This piece joins a drone's folding arm to its hinge; 1,600 are needed a year, for outdoor use among pesticides. From the joint face on the arm's axis (x outward, y toward the hinge, z along the hinge pin), a 40 × 36 mm carbon tube starts at x = 4, with 4.1 mm holes through both walls along z at x = 39.5, and an 8 mm pin at (-30, 22) passes a fork 42 mm high with a 1.6 mm washer on each side; the fork's face stops the arm at x = 0. A 7 mm hexagon stud swings in from -y onto the line from (-16, -29.5) to (18.5, -34.5), and a cam of 8 mm radius centred at (15, -35.1) presses toward the fork with 1.1 kN, while a rotor lifts 230 N at x = 523, 18 degrees off the pin's direction, and a 12 mm wide spring leaf is held by an M4 screw at x = 39.5, z = 25.5 or -25.5. Electric leads, and on the front arms an 8 mm hose too, run along the arm's axis from a 24 mm bore in the fork through the joint face into the tube.

Pin, cam and tube must stay true to one another under reversing load, so the socket is milled from 6061 bar, and the ears are reamed in line before the gap between them is cut.

The gap is 45.5 mm, which leaves 0.3 mm over fork and washers. The ears are 6.75 mm thick and 52 mm apart between centres. If they took all the bending along the pin, 219 N × 0.553 m / 0.052 m gives 2.3 kN each, or 29 MPa on at least 81 mm².

The tube sits in a 46 mm sleeve, slit and drawn shut by two M4 screws. Friction alone could let it turn, so M4 screws in two ribs also reach through its wall. A shallow slot across each rib keys the leaf.

The cam bears in a hollow seat of its own 8 mm radius, so it can't roll off outward. A 9 mm slot lets the stud in. Eight shallow pockets take weight from the thick side.

The model, in CadQuery:

```python
"""Arm socket. Clamps the tube; its ears straddle the fork, and its face is the open stop. The cam's seat is hollow toward the outside, so that the cam can't roll off it."""

import math
import cadquery as cq


def sin(angle):
    return math.sin(math.radians(angle))


def cos(angle):
    return math.cos(math.radians(angle))


def tan(angle):
    return math.tan(math.radians(angle))


CLEAR = {3: 3.4, 4: 4.5, 5: 5.5, 6: 6.6}
TUBE_D = 40
PIVOT = (-30, 22)
PIN_D = 8
FORK_H = 42
HINGE_WASHER = (8.4, 16, 1.6)
EAR_GAP, EAR_R, SOCKET_H = FORK_H + 2 * HINGE_WASHER[2] + 0.3, 10, 59
SLEEVE_D, SLEEVE_END, SOCKET_HEAD, SOCKET_BORE, TUBE_SEAT = 46, 53, 26, 30, 4
CHEEK_Y, CHEEK_START, SOCKET_SIDE = 26, -20, PIVOT[1] + EAR_R
SOCKET_TAPER, SLIT_START, CLAMP_SLIT, CLAMP_LUG_H, SOCKET_SCREW_X, SOCKET_SCREW_Y = 10, 10, 3, 19, (33, 46), 27.5
GRID_X, GRID_Z, GRID_POCKET = (-14, -4, 6, 16), (-14, 14), (7, 10, 3)
TUBE_PIN_X, TUBE_PIN_SEAT, SOCKET_RIB_W, SOCKET_RIB_TOP = 39.5, 25.5, 10, 26.5
ANCHOR, LEVER_AT, LUG_Y, LUG_H = (-16, -29.5), (18.5, -34.5), -37.5, 30
CAM_R, CAM_THROW, CAM_PAST = 8, 3.5, 9.5
CAM_AT = (LEVER_AT[0] - CAM_THROW * cos(CAM_PAST), LEVER_AT[1] - CAM_THROW * sin(CAM_PAST))
CAM_SEAT = CAM_AT[0] - CAM_R
STUD_ANGLE = math.degrees(math.atan2(LEVER_AT[1] - ANCHOR[1], LEVER_AT[0] - ANCHOR[0]))
STUD_AF = 7
STUD_SLOT = 9
STUD_BED = ANCHOR[1] - ANCHOR[0] * tan(STUD_ANGLE) + STUD_AF / 2 / cos(STUD_ANGLE)
CATCH_W = 12


def outline(corners, on="XY"):
    """A closed wire through corners (x, y), or (x, y, radius) where one is rounded."""
    points = [cq.Vector(c[0], c[1]) for c in corners]
    wire, last = cq.Workplane(on), None
    for k, corner in enumerate(corners):
        here = points[k]
        back, ahead = (points[k - 1] - here).normalized(), (points[(k + 1) % len(points)] - here).normalized()
        radius, half = corner[2] if len(corner) > 2 else 0, math.degrees(back.getAngle(ahead)) / 2
        reach = radius / tan(half)
        start, end = here + back * reach, here + ahead * reach
        if last is None:
            wire = wire.moveTo(start.x, start.y)
        elif (start - last).Length > 1e-6:
            wire = wire.lineTo(start.x, start.y)
        if radius:
            middle = here + (back + ahead).normalized() * (radius / sin(half) - radius)
            wire = wire.threePointArc(middle, end)
        last = end
    return wire.close()


def block(x, y, z):
    """A box between the limits given."""
    return cq.Workplane(origin=(x[0], y[0], z[0])).box(x[1] - x[0], y[1] - y[0], z[1] - z[0], centered=False)


(px, py), half, waist = PIVOT, SOCKET_H / 2, SLEEVE_D / 2
lip = math.degrees(math.asin((CAM_AT[1] - LUG_Y) / CAM_R))
plan = [(px - EAR_R, SOCKET_SIDE, EAR_R), (px - EAR_R, py - 4.2, EAR_R), (px + py - 4.2, -10, 8), (0, -10), (0, LUG_Y), (CAM_AT[0] - CAM_R * cos(lip), LUG_Y),
        (CAM_SEAT, CAM_AT[1] - CAM_R * tan(lip / 2), CAM_R), (CAM_SEAT, -waist, 3.2), (SOCKET_HEAD, -waist), (SOCKET_HEAD, SOCKET_SIDE)]
side = [(px - EAR_R, -half), (SOCKET_TAPER, -half), (SOCKET_HEAD, -SOCKET_RIB_TOP), (SOCKET_HEAD, SOCKET_RIB_TOP), (SOCKET_TAPER, half), (px - EAR_R, half)]
front = [(LUG_Y, -LUG_H / 2), (-waist, -LUG_H / 2, 6.5), (-10, -half), (SOCKET_SIDE, -half), (SOCKET_SIDE, half), (-10, half), (-waist, LUG_H / 2, 6.5), (LUG_Y, LUG_H / 2)]

socket = (
    outline(plan).extrude(half, both=True)
    .intersect(outline(side, "XZ").extrude(50, both=True))
    .intersect(outline(front, "YZ").extrude(50, both=True))
)

# sleeve, with its clamp lug and ribs
sleeve = (
    cq.Workplane("YZ", origin=(SOCKET_HEAD, 0, 0)).circle(waist).extrude(SLEEVE_END - SOCKET_HEAD)
    .union(block((SOCKET_HEAD, SLEEVE_END), (0, SOCKET_SIDE), (-CLAMP_LUG_H / 2, CLAMP_LUG_H / 2)))
    .union(block((SOCKET_HEAD, SLEEVE_END), (-SOCKET_RIB_W / 2, SOCKET_RIB_W / 2), (-SOCKET_RIB_TOP, SOCKET_RIB_TOP)))
    .edges("|X")
    .filter(lambda e: abs(e.Center().z) > 1 and abs(math.hypot(e.Center().y, e.Center().z) - waist) < 0.01)
    .fillet(4.2)
)
socket = socket.union(sleeve)

# room for the fork and the stud
fork_gap = [(-50, -EAR_GAP / 2), (CHEEK_Y, -EAR_GAP / 2, 5.5), (CHEEK_Y, EAR_GAP / 2, 5.5), (-50, EAR_GAP / 2)]
socket = (
    socket.cut(outline(fork_gap, "YZ").extrude(px - EAR_R))
    .cut(block((px - EAR_R, CHEEK_START), (0, SOCKET_SIDE), (-EAR_GAP / 2, EAR_GAP / 2)))
    .cut(block((0, SOCKET_HEAD), (LUG_Y, STUD_BED), (-STUD_SLOT / 2, STUD_SLOT / 2)))
)

# stepped bore for the tube, with a lead-in at each end
bore = (
    cq.Workplane("XY")
    .polyline([
        (0, 0), (0, SOCKET_BORE / 2 + 1), (1, SOCKET_BORE / 2), (TUBE_SEAT, SOCKET_BORE / 2), (TUBE_SEAT, TUBE_D / 2),
        (SLEEVE_END - 0.5, TUBE_D / 2), (SLEEVE_END, TUBE_D / 2 + 0.5), (SLEEVE_END, 0),
    ])
    .close()
    .revolve(360, (0, 0, 0), (1, 0, 0))
)
slit = (
    cq.Workplane("XZ", origin=(SLEEVE_END, SOCKET_SIDE, 0))
    .slot2D(2 * (SLEEVE_END - SLIT_START), CLAMP_SLIT)
    .extrude(SOCKET_SIDE - 19)
)
pockets = (
    cq.Workplane("XZ", origin=(0, SOCKET_SIDE, 0))
    .pushPoints([(x, z) for x in GRID_X for z in GRID_Z])
    .rect(*GRID_POCKET[:2])
    .extrude(GRID_POCKET[2])
    .edges("|Y")
    .fillet(2)
)
socket = socket.cut(bore).cut(slit).cut(pockets)

# clamp screws: clearance above the slit, thread below
screws = [(x, SOCKET_SCREW_Y) for x in SOCKET_SCREW_X]
socket = (
    socket.cut(cq.Workplane("XY").pushPoints(screws).circle(CLEAR[4] / 2).extrude(CLAMP_LUG_H))
    .cut(cq.Workplane("XY").pushPoints(screws).circle(4 / 2).extrude(-CLAMP_LUG_H))
)

# hinge pin
pin = (
    cq.Workplane("XZ", origin=(px, py, 0))
    .polyline([
        (0, -half), (PIN_D / 2 + 0.4, -half), (PIN_D / 2, -half + 0.4),
        (PIN_D / 2, half - 0.4), (PIN_D / 2 + 0.4, half), (0, half),
    ])
    .close()
    .revolve(360, (0, 0, 0), (0, 1, 0))
)
socket = socket.cut(pin)

for up in (-1, 1):
    socket = socket.cut(
        cq.Workplane("XY", origin=(TUBE_PIN_X, 0, up * TUBE_PIN_SEAT))
        .rect(CATCH_W + 0.4, 2 * SOCKET_RIB_W)
        .extrude(up * 5)
    )  # keys the catch
socket = socket.cut(cq.Workplane("XY", origin=(TUBE_PIN_X, 0, 0)).circle(4 / 2).extrude(half, both=True))

result = socket
```
